Six winding leads rise from a motor's frame into the terminal box on top. The grommet closes the opening between the two, holds the leads apart and keeps dropped nuts out of the winding. Positions count from the middle of the opening.

- Opening in the frame 132 × 146 mm, in a recess 144 × 158 mm with 38 mm corners, 4 mm deep.
- The floor of the box lies 2 mm above the frame.
- Leads: two rows of three, 58 mm either side of the middle along the 158 mm direction, and 42 mm apart in the row. They are just over 7 mm thick.
- The leads already carry M10 ring lugs when the grommet goes on.
- Warm air from the winding, up to about 130 °C; vibration at 50 Hz.
- 4,000 a year.

The lugs are far wider than the leads, so no closed hole that grips a lead would let its lug through. Each of the six 7 mm holes therefore has a slit, 3 mm wide, out to the nearest edge. The lead is pushed in from the side, and the soft rim then grips it.

Silicone stays elastic at 130 °C. The part is flat, so it is cut from sheet on a steel-rule die, holes and slits in one stroke.

The sheet is 6 mm thick: 4 mm lies in the recess and 2 mm fills the gap below the box. The box floor then keeps the grommet down without screws. It rests on a ledge that is 6 mm wide along the straight sides.

Between the slits 39 mm of sheet remains, so the tongues stay stiff enough to part the leads. The slits leave narrow openings, too small for an M10 nut or washer.

The part in FreeCAD (millimetres):

```python
"""Lead grommet. Closes the throat and grips the leads, which go in by the slits with their lugs on"""

from math import copysign
import FreeCAD as App
import Part
from FreeCAD import Vector

REBATE = (144, 158, 38)
GROMMET_T = 6
STUD_PITCH = 42
LEAD_Y = 58
LEAD_HOLE = 7
LEAD_SLIT = 3
STUDS = {name: (STUD_PITCH * (k % 3 - 1), STUD_PITCH * (k // 3 - 0.5)) for k, name in enumerate(("U1", "V1", "W1", "W2", "U2", "V2"))}
LEADS = [(x, copysign(LEAD_Y, y)) for x, y in STUDS.values()]

width, height, radius = REBATE
grommet = Part.makeBox(width, height, GROMMET_T, Vector(-width / 2, -height / 2, 0))
grommet = grommet.makeFillet(radius, [e for e in grommet.Edges if e.BoundBox.ZLength > GROMMET_T / 2])

hole = Part.makeCylinder(LEAD_HOLE / 2, GROMMET_T)
slit = Part.makeBox(30, LEAD_SLIT, GROMMET_T, Vector(0, -LEAD_SLIT / 2, 0))
opening = hole.fuse(slit).removeSplitter()
for x, y in LEADS:
    turned = opening.rotated(Vector(0, 0, 0), Vector(0, 0, 1), copysign(90, y))
    grommet = grommet.cut(turned.translated(Vector(x, y, 0)))

result = grommet.removeSplitter()
Part.show(result)
```
